- Main plate of a small indoor robot car. It joins the drive, the caster and an upper deck, and carries bare circuit boards.
- Datum: above the middle of the axle, x towards the tail. The plate's underside is 12 mm above the axle.
- Two motor blocks below, each with a 14 x 6 mm seat and two M3 threads at x = 16.6 and 24.6, y = ±25. With the caster and the rear deck standoffs off, a second pair may be added at x = 89 and 97.
- Caster standoffs: M3, on 28 x 21 mm centred at x = 101.5. Deck standoffs: M3, at (-3.5, 0) and (99, ±37).
- Wheels: 67 mm diameter, inner faces at y = ±51.7.
- Four 1.4 mm motor leads, and the plugs of added sensors, pass up ahead of the axle.
- Sensors mount at least 40 mm deep in front of the wheels; 30 spare M3 holes.
- Nothing may lie more than 150 mm from the datum.
- Each block passes in a moment of 254 N mm about x.
- 20,000 a year.

The plate must insulate, stay flat and carry many holes. Laser-cut acrylic does all three without a tool.

Thickness follows from the motor blocks. Counting only the 14 mm over a block, less two 3.3 mm holes, 254 N mm gives 254 / (7.4 x 4²/6) = 13 MPa at 4 mm. At 2 mm it would be 51 MPa.

Between the wheels the plate is 86 mm wide, which leaves 8.7 mm to each tyre. In front it widens to a rounded nose, 121 mm across, that reaches 47 mm past the tyres on the centreline for the sensors. A 10 mm radius eases each inner corner behind the nose, where a sharp notch would start a crack.

The tail ends at x = 120.5 with 9 mm corners, inside the 150 mm circle. The lead hole is 18 mm, so plugs pass too. M3 holes are 3.3 mm, close enough for a narrow standoff to seat all round. Of these, 37 are spare, including the four for a second pair of blocks.

CAD program (CadQuery, mm):

```python
"""Base."""

import math

import cadquery as cq

M3_CLEAR = 3.3
MOUNT_X = 20.6
BLOCK_PITCH = 8
BLOCK_Y = 25
BASE_T, BASE_L, BODY_W, TAIL_X, TAIL_R = 4, 201, 86, 120.5, 9
NOSE_X = TAIL_X - BASE_L
NOSE_W, NOSE_DEPTH, NOSE_SIDE_R = 122, 42.5, 35
SHOULDER_X, SHOULDER_ANGLE, SHOULDER_R, SHOULDER_TIP_R = -37, 19, 10, 1.5
CABLE_HOLE_X, CABLE_HOLE_D, WIDE_HOLE = -24, 18, 4
SMALL_HOLE = 3  # the least that the laser cuts cleanly in this sheet
DECK_POSTS = [(-3.5, 0), (99, 37), (99, -37)]
SPARE_BLOCK_X = 93  # a second pair of gearmotors may go here
SPARE_PAIRS = [(-70.5, 10.5), (-56.5, 40), (-46.5, 12), (-43.5, 40), (-32.5, 29.5), (-11.5, 37), (4.5, 37), (46.5, 8.5), (83, 37), (89.5, 34)]
SPARE_SINGLES = [(-70.5, 0), (11, 0), (16.5, 0), (59, 0), (73, 0), (79, 0), (88, 0), (4, 19), (33, -21), (43.5, -26.5), (50, 19), (51, 29), (80, 19.5)]
SPARE_WIDE, SPARE_SMALL = (109, 17.5), (-75.5, 11)
CASTER_X = 101.5
CASTER_PITCH = (28, 21)


def mirrored(points):
    return [(x, side * y) for x, y in points for side in (1, -1)]


def block_holes(x):
    return mirrored([(x - BLOCK_PITCH / 2, BLOCK_Y), (x + BLOCK_PITCH / 2, BLOCK_Y)])


CASTER_POSTS = mirrored([(CASTER_X + end * CASTER_PITCH[0] / 2, CASTER_PITCH[1] / 2) for end in (-1, 1)])

side_x, side_y = NOSE_X + NOSE_DEPTH, NOSE_W / 2 - NOSE_SIDE_R
front_r = (NOSE_DEPTH**2 + side_y**2 - NOSE_SIDE_R**2) / (2 * (NOSE_DEPTH - NOSE_SIDE_R))
front = cq.Vector(NOSE_X + front_r, 0)
blend = front + (cq.Vector(side_x, side_y) - front).normalized() * front_r

# nose: three tangent arcs, cut back to the shoulders
base = (
    cq.Workplane("XY")
    .moveTo(blend.x, -blend.y)
    .threePointArc((NOSE_X, 0), (blend.x, blend.y))
    .tangentArcPoint((side_x, NOSE_W / 2), relative=False)
    .lineTo(TAIL_X, NOSE_W / 2)
    .lineTo(TAIL_X, -NOSE_W / 2)
    .lineTo(side_x, -NOSE_W / 2)
    .tangentArcPoint((blend.x, -blend.y), relative=False)
    .close()
    .extrude(BASE_T)
)

shoulder_angle = math.radians(90 + SHOULDER_ANGLE)
shoulder_end = (
    SHOULDER_X + NOSE_W / 2 * math.cos(shoulder_angle),
    BODY_W / 2 + NOSE_W / 2 * math.sin(shoulder_angle),
)
wheel_room = (
    cq.Workplane("XY")
    .polyline([(SHOULDER_X, BODY_W / 2), shoulder_end, (TAIL_X, shoulder_end[1]), (TAIL_X, BODY_W / 2)])
    .close()
    .extrude(BASE_T)
)
base = base.cut(wheel_room).cut(wheel_room.mirror("XZ"))

base = base.edges("|Z").edges(">X").fillet(TAIL_R)
base = base.edges("|Z").filter(lambda e: abs(e.Center().x - SHOULDER_X) < 0.01).fillet(SHOULDER_R)
base = base.edges("|Z").edges(">Y or <Y").fillet(SHOULDER_TIP_R)

base = (
    base.faces(">Z")
    .workplane(origin=(0, 0, 0))
    .pushPoints([(CABLE_HOLE_X, 0)])
    .hole(CABLE_HOLE_D)
    .pushPoints(block_holes(MOUNT_X) + DECK_POSTS + block_holes(SPARE_BLOCK_X) + mirrored(SPARE_PAIRS) + SPARE_SINGLES)
    .hole(M3_CLEAR)
    # all four of the caster's holes fit M3 closely, so that each standoff seats all round
    .pushPoints(CASTER_POSTS)
    .hole(M3_CLEAR)
    .pushPoints(mirrored([SPARE_WIDE]))
    .hole(WIDE_HOLE)
    .pushPoints(mirrored([SPARE_SMALL]))
    .hole(SMALL_HOLE)
)

result = base
```
